The turret of our paint robot has a service opening at each end, closed by a cast cover. Design the seal for that joint. It holds back purge air at 3 mbar and meets paint solvent from outside; covers come off for service and go back on.

Measure from the centre of the opening. The turret's face is milled flat round an opening of 250 x 220 mm with 30 mm corners. The cover's flange is 360 x 300 mm with 45 mm corners, also milled, and its hollow is about 295 x 235 mm at the joint. Eight M6 screws pass through at (±168, ±65) and (±85, ±138). Each robot has two such joints, so we need 600 a year.

With milled faces and only 3 mbar, a flat gasket seals without a groove in either casting. FKM stands hydrocarbon solvents such as xylene and recovers when the cover is removed. Ketones and acetates, such as MEK and butyl acetate, swell it badly. Only its 2 mm edge is open to splashes, so wipe them off, look at the edge at each service and replace a gasket that has swollen.

I use 2 mm solid sheet, and under the screws it stays close to 2 mm. Rubber yields only by bulging at its edges, and dry faces hold it across a land some 32 mm wide, so 70 Shore A sheet acts about 480 N/mm² stiff there. Eight M6 screws at 4 kN each press the land's 40,000 mm² with 0.8 N/mm² on average, which squeezes it by less than 1 %. This pressure is still over 2,000 times that of the purge air and beds the rubber into the milling marks, but it won't make up for a warped flange: lay a straightedge across both faces before the cover goes on.

The outer edge matches the flange, 360 x 300 mm with 45 mm corners, so a misplaced gasket shows at once. The window repeats the turret's opening, 250 x 220 mm. The clamped land is set by the cover's larger hollow and is still about 32 mm wide on the straight sides. Eight 6.6 mm holes let the screws locate it, with 8.7 mm of rubber outside each. Outline, window and holes fall in one stroke of a steel-rule die, a cheap tool for 600 a year.

The part in CadQuery (millimetres):

```python
"""End gasket."""

import cadquery as cq

GASKET_SHEET = 2
CLEAR = {3: 3.4, 4: 4.5, 5: 5.5, 6: 6.6, 8: 9, 10: 11, 12: 13.5, 16: 17.5, 20: 24}
END_WINDOW = (250, 220)
END_COVER = (360, 300)


def corners(*sizes):
    return [(i * w / 2, k * h / 2) for w, h in sizes for i in (-1, 1) for k in (-1, 1)]


END_HOLES = corners((336, 130), (170, 276))


def oblong(width, height, radius, thickness):
    return (
        cq.Workplane("XY")
        .rect(width, height)
        .extrude(thickness)
        .edges("|Z")
        .fillet(radius)
    )


thickness = GASKET_SHEET
d = CLEAR[6]
window = oblong(*END_WINDOW, 30, thickness)

plate = (
    oblong(*END_COVER, 45, thickness)
    .cut(window)
    .faces(">Z")
    .workplane(origin=(0, 0, 0))
    .pushPoints(END_HOLES)
    .hole(d)
)

result = plate
```
